Two drone motors, one above the other, hang on the end of a hollow wooden arm. This part joins them to it. Datum: rotor axis, midway between the motors; x points outward, sizes in mm.

- Arm: end face at x = −47, 48 wide and 56 high, with a pocket 16.2 wide, 36.2 high and 45 deep.
- Motor plates lie at z = ±24. Each has a lug, 14 long, 6 thick and 13 high, its two free corners chamfered 2, on one side (the upper plate's at +y, the lower one's at −y) at x = −31, and a lip over the outer end at x = 28. An M4 screw at z = ±17 goes through each.
- Two speed controllers face each other at y = ±8, held by M3 screws at x = −9 and 17.
- Leads pass on each side in a 10 grommet hole at y = ±15.5.
- Full thrust: 185 N upward.
- Outdoors; 20 a year.

Everything meets on one upright plane, so I make one web 16 mm thick. It fills the arm's pocket as a tongue, 36 mm high and 45 mm long, and continues outward 48 mm high to carry the motor plates. A 3 mm collar covers the arm's end grain and holds the grommets.

6061-T6 takes the M3 and M4 threads directly. At 20 a year I mill it from the solid.

Windows save weight where stress is low. The one in the tongue leaves strips 4 mm high. Even without help from the glue, bending and shear give them about 6 + 41 = 47 MPa, far below yield. Two more windows leave an 8 mm rib for the controllers' M3 threads and a 10 mm post for the lips' screws.

Rebates 6 mm deep take the motor plates' lugs flush with the web. Their corners have a radius of 2.5 mm, which clears the lugs' chamfers by 0.07 mm. A radius of 3 mm would catch the chamfers by 0.04 mm and hold the plates off the web.

The part in OpenSCAD (millimetres):

```openscad
// Tip mount. Tongue, collar and web; the motor plates lie on the web, and a controller on each side of it.

$fn = 96;

ARM_REACH = 690;  // middle of the hull to a rotor axis
ARM_TIP = 643;
GLUE = 0.1;
MOUNT_H = 56;
MOUNT_WEB = 16;
MOUNT_NOSE = 28;
COLLAR_X = ARM_TIP - ARM_REACH;
COLLAR_T = 3;
COLLAR_W = 48;
COLLAR_R = 22;
TONGUE_L = 45;
TONGUE_H = 36;
TONGUE_R = 6.5;
MOUNT_WINDOWS = [[-69.5, 0, 38, 28], [-31.5, 0, 17, 16], [-1, 11.5, 38, 15], [-1, -11.5, 38, 15]];  // x, z, length, height
MOUNT_WINDOW_R = 4.5;
GROMMET_Y = 15.5;
GROMMET_D = 10;
PLATE_T = 4;
LUG = [14, 6, 13];
LUG_X = -31;
LUG_SCREW_Z = 17;
LIP = [4, MOUNT_WEB, LUG[2]];  // over the web's nose
REBATE_R = 2.5;  // clears the chamfers of the lugs
ESC_X = 4;
ESC_SCREW_PITCH = 26;
eps = 0.01;

function grown(size, by) = [for (v = size) v + 2 * by];

module rounded_rectangle(size, r) {
    offset(r = r) square([size[0] - 2 * r, size[1] - 2 * r], center = true);
}

module mount_windows() {
    for (w = MOUNT_WINDOWS)
        translate([w[0], w[1]]) rounded_rectangle([w[2], w[3]], MOUNT_WINDOW_R);
}

module web() {
    rotate([90, 0, 0])
        linear_extrude(MOUNT_WEB, center = true)
            difference() {
                translate([COLLAR_X, 0]) {
                    rounded_rectangle([2 * TONGUE_L, TONGUE_H], TONGUE_R);
                    translate([0, -MOUNT_H / 2 + PLATE_T])
                        square([MOUNT_NOSE - COLLAR_X, MOUNT_H - 2 * PLATE_T]);
                }
                mount_windows();
            }
}

module collar() {
    translate([COLLAR_X, 0, 0])
        rotate([90, 0, 90])
            linear_extrude(COLLAR_T)
                difference() {
                    rounded_rectangle([COLLAR_W, MOUNT_H], COLLAR_R, $fn = 192);
                    for (side = [-1, 1])
                        translate([side * GROMMET_Y, 0]) circle(d = GROMMET_D);
                }
}

module lug_rebate() {
    translate([LUG_X, MOUNT_WEB / 2, MOUNT_H / 2 - PLATE_T])
        rotate([90, 0, 0])
            linear_extrude(2 * LUG[1], center = true)
                rounded_rectangle(grown([LUG[0], 2 * LUG[2]], GLUE), REBATE_R);
}

// M4, down from its head; a flat of it faces the edge of the window
module plate_screw() {
    length = MOUNT_WEB + LIP[0];
    translate([0, 0, -length])
        rotate([0, 0, 180 / $fn])
            cylinder(d = 4, h = length);
}

module plate_screws() {
    translate([LUG_X, MOUNT_WEB / 2, LUG_SCREW_Z]) rotate([-90, 0, 0]) plate_screw();
    translate([MOUNT_NOSE + LIP[0], 0, LUG_SCREW_Z]) rotate([0, 90, 0]) plate_screw();
}

difference() {
    union() {
        web();
        collar();
    }
    for (flip = [0, 180])
        rotate([flip, 0, 0]) {
            lug_rebate();
            plate_screws();
        }
    for (side = [-1, 1])
        translate([ESC_X + side * ESC_SCREW_PITCH / 2, 0, 0])
            rotate([90, 0, 0])
                cylinder(d = 3, h = MOUNT_WEB + 2 * eps, center = true);  // M3
}
```
